- Under a robot's inner arm, this piece meets a fixed pad at each end of the shoulder's swing.
- Datum: the shoulder axis, x along the arm; heights downward from the arm's underside.
- Arm: two M8 threads, 18 mm deep, at x = 82.9 mm, y = ±19 mm.
- Pads: their faces lie on radii, 27.5° either side of the base's rear middle line, from 74 to 102 mm radius. They stand from 2 to 11 mm below the arm. First contact is due at 132.5° of swing from straight ahead.
- Clearances: the base's deck is 11 mm below the arm. A fixed ring of 65.5 mm radius rises to 3 mm below it.
- Load: 11 kN in a full-speed overrun, either way.
- Indoor, dry. 4,000 a year.

Contact at 132.5° on a pad face at 27.5° leaves 180 − 132.5 − 27.5 = 20°. Both sides of the dog therefore lie on radii at 20° to the arm, and meet the pads flat.

It spans x = 70 to 97 mm, so between the rounded corners its sides run from about 76 to 100 mm radius and cover nearly all of the pad. The inner edge passes the fixed ring with 4.5 mm to spare. At 10 mm thick it overlaps the pad by 8 mm in height and clears the deck by 1 mm. No screw head may stand out there, so the two 9 mm holes are countersunk to 17.9 mm.

The force passes 10 mm off the midpoint of the two M8 screws, so the worse one takes about 7 kN, or 190 MPa on its 36.6 mm². If only the straight 5.5 mm of its hole carried that, the plate would see 7,000 / (5.5 × 8) = 160 MPa, which S235 stands. The flat outline is cut by laser, then drilled, countersunk, tumbled and zinc plated. Corners are rounded to 2 mm.

The part in build123d (millimetres):

```python
"""Stop dog. Its two slanted sides lie on radii of the shoulder axis, and meet the pads flat.

The origin is on the shoulder axis, z upward: z = 0 is the lower, countersunk face, and z = 10 lies against the arm's underside.
"""

import math
from build123d import *

CLEAR = {3: 3.4, 4: 4.5, 5: 5.5, 6: 6.6, 8: 9}  # ISO 273 medium
LEAD_IN = 0.5
SUNK_HEAD = 17.9  # ISO 10642 M8
UP = (Align.CENTER, Align.CENTER, Align.MIN)


def both_y(*points):
    return [(x, s * y) for x, y in points for s in (-1, 1)]


def rise(run, angle):
    return run * math.tan(math.radians(angle))


STOP_R = 85
J1_STOP_Y = 19
J1_STOP_X = math.sqrt(STOP_R**2 - J1_STOP_Y**2)
DOG_SPAN, DOG_ANGLE, DOG_T = (70, 97), 20, 10  # the steel dog under arm 1
J1_STOPS = both_y((J1_STOP_X, J1_STOP_Y))


def disc(d, z0, z1, points=((0, 0),), mode=Mode.ADD, plane=Plane.XY):
    """Cylinders from z0 to z1 at the points of a plane."""
    with Locations(*[plane.location * Pos(x, y, min(z0, z1)) for x, y in points]):
        Cylinder(d / 2, abs(z1 - z0), align=UP, mode=mode)


def bore(d, z0, z1, points=((0, 0),), plane=Plane.XY):
    disc(d, z0, z1, points, Mode.SUBTRACT, plane)


def lead_in(d, z, way, at=(0, 0), size=LEAD_IN):
    """Chamfers the mouth at z of a bore that runs on upward (way 1) or downward (-1)."""
    with Locations(Location((*at, z), (0 if way > 0 else 180, 0, 0))):
        Cone(d / 2 + size, d / 2 - size, 2 * size, align=UP, mode=Mode.SUBTRACT)


def outline(points, plane=Plane.XY, radius=0):
    """A sketch of one polygon, its corners rounded."""
    turn = sum(a[0] * b[1] - a[1] * b[0] for a, b in zip(points, [*points[1:], points[0]]))
    with BuildSketch(plane) as sketch:
        Polygon(*(points if turn > 0 else points[::-1]), align=None)
        if radius:
            fillet(sketch.vertices(), radius)
    return sketch.sketch


def prism(sketch, z0, z1, taper=0, mode=Mode.ADD):
    """Extrudes a plan from z0 to z1; it narrows by the taper on the way."""
    start = Plane((0, 0, z0), z_dir=(0, 0, z1 - z0))
    with BuildPart(mode=Mode.PRIVATE) as solid:
        extrude(sketch.moved(Pos(0, 0, z0)), amount=abs(z1 - z0), dir=start.z_dir)
        if taper:
            draft(solid.faces().filter_by(Axis.Z, reverse=True), start, taper)
    add(solid.part, mode=mode)


def dog_plan(gap=0):
    half = [(x + s * gap, rise(x, DOG_ANGLE) + gap) for x, s in zip(DOG_SPAN, (-1, 1))]
    return outline([*half, *[(x, -y) for x, y in reversed(half)]], radius=2)


with BuildPart() as dog:
    prism(dog_plan(), 0, DOG_T)
    bore(CLEAR[8], 0, DOG_T, J1_STOPS)
    for at in J1_STOPS:
        lead_in(CLEAR[8], 0, 1, at, (SUNK_HEAD - CLEAR[8]) / 2)

result = dog.part
```
